- Purpose: keep a lifting carriage from running out of the top of its mast, one on each side; 60 a year.
- Datum: the rear face of the mast channel's flange, which is flat and 60 mm wide.
- A 20 mm thick bar on the carriage travels up behind that face, from the face to 59 mm behind it. The bar's end is 15 mm inboard of the flange's inner edge.
- A 22 mm chain anchor stands on the bar, its axis 19 mm in from the bar's end and 40 mm behind the face.
- The carriage is lowered in from above, so the way must be free then and blocked afterwards.
- Outboard, a fixed frame begins 63 mm from the flange's inner edge.
- Upward push: 3.9 kN on each side.

The stop must be absent during assembly and present ever after, so I split the job. A welded block stays clear of the carriage, and a screw's head does the blocking.

The block is 30 mm square S355 bar, sawn 50 mm long and welded across the flange. It overhangs the flange by 12 mm and ends 3 mm short of the carriage's bar, which therefore passes. An M12 screw then goes into its end. The 12 mm head reaches 9 mm over the bar and stays clear of the chain anchor.

The push acts about 7.5 mm from the block's face: 3.9 kN x 7.5 mm on the M12 core is some 310 MPa, about half of what a class 8.8 screw yields at. The thread is 35 mm deep, so a 30 mm screw seats on its head before it bottoms.

The model, in CadQuery:

```python
"""Carriage stop. Welded to the rear face of the mast channel's flange; its screw goes in once the carriage has passed.

Drawn upright about the screw's axis: the outboard end is z = 0, the screw goes in from the top, and the flange's face is at x = -15.
"""

import cadquery as cq

STOP_BAR = 30
STOP_BAR_L = 50
STOP_SCREW_D = 12
STOP_TAP = 35

result = (
    cq.Workplane("XY")
    .rect(STOP_BAR, STOP_BAR)
    .extrude(STOP_BAR_L)
    .faces(">Z")
    .workplane()
    .hole(STOP_SCREW_D, STOP_TAP)
)
```
